- Distance piece inside the armrest of a walking chair. Each armrest has two upright beams, side by side, and two rods through both.
- The beams are 8 mm aluminium plates with inner faces 34 mm apart, and have 8.2 mm holes.
- An M8 rod passes through. Its nuts are tightened to 20 Nm, which clamps beams and distance piece with about 12.5 kN.
- The upper rod lies 13 mm below the beams' upper edge, and nothing may stand above that edge.
- Sideways pushes of 400 N on the armrest, at the pad's front 312 mm ahead of the rods, must not open the joint or let the beams lean.
- It stays in view, outdoors.
- Yearly need: four.

The rod's clamping force and the rider's sideways push size this part. I use 6061 round bar, 25 mm across, drilled 11 mm, sawn and faced to 34 mm.

After the 0.3 mm chamfers each end has 373 mm² of face, so the 35 kN of the rods that I ask for below press on it with 94 MPa, which 6061-T6 bears. The wide face also helps to keep the beams square when the arm is pushed sideways. 400 N at 312 mm turn the armrest with 125 N m, and most of that passes through the inner ends of the two distance pieces. On M8 rods at 12.5 kN, faces 20 mm across with a 9 mm bore would start to open at 37 N m each, so the two at 74 N m at best. At 25 mm across, about all that the upper edge allows, the two would still open at 87 N m, so the rods must pull harder too. The upper piece, nearer the push, takes more than half of it, and a torque wrench can leave a rod's pull a quarter short. I therefore ask the rods' designer for M10 rods of class 10.9, zinc-flake coated, 10 mm longer and drawn up to 70 Nm, with class 10 nuts on 2 mm hardened washers and plastic caps over them. Of the designers of the beams and the chair's back I ask 10.2 mm holes where these rods pass, and in the back distance pieces 25 mm across with an 11 mm bore, like this one. The M10 rods' 35 kN keep each face shut up to 128 N m, so that either could take the whole push, and a quarter short they still hold 96 N m each. This piece is drawn for them and must not go on M8 rods, where the joint would still open.

A radius of 12.5 mm stays 0.5 mm below the beams' upper edge at the higher rod. The bore leaves 0.5 mm all round the M10 rod, so that it slides through without a reamed fit. The nuts are drawn up with the chair upright and the piece hanging on its rod, so that this play lowers it and can't lift it above the edge. Both ends are faced rather than left as sawn, because any slant there would lean the beams.

CAD program (build123d, mm):

```python
"""Arm tube."""

from build123d import *

FRAME_T = 8
CHASSIS_IN = 160
CHASSIS_OUT = CHASSIS_IN + FRAME_T
CHAIR_T, RAIL_IN, RIB_GAP, SPINE_IN = 5, 235, 28.5, 88
RIB_YS = (RAIL_IN - CHAIR_T, RAIL_IN - 2 * CHAIR_T - RIB_GAP)  # places in the chair's back; the arm tube's length does not depend on them
TUBE_D = 25  # clamped with 35 kN, each face stays shut up to 128 N m
TUBE_BORE = 11  # for an M10 rod
ARM_W, ARM_T = 50, 8
ARM_GAP = ARM_W - 2 * ARM_T


def revolved(*profile):
    """A round piece about z from its half section (diameter, z)."""
    with BuildPart(mode=Mode.PRIVATE) as part:
        with BuildSketch(Plane.XZ):
            Polygon(*[(d / 2, z) for d, z in profile], align=None)
        revolve(axis=Axis.Z)
    return part.part


TUBES = {"Seat tube": 2 * CHASSIS_IN, "Spine tube": 2 * SPINE_IN, "Back tube": RIB_YS[1] - SPINE_IN - CHAIR_T, "Side tube": RAIL_IN - CHASSIS_OUT, "Rib tube": RIB_GAP, "Arm tube": ARM_GAP}
d = TUBE_D
bore = TUBE_BORE
length = TUBES["Arm tube"]
edge = 0.3

result = revolved((bore, 0), (d - 2 * edge, 0), (d, edge), (d, length - edge), (d - 2 * edge, length), (bore, length))
```
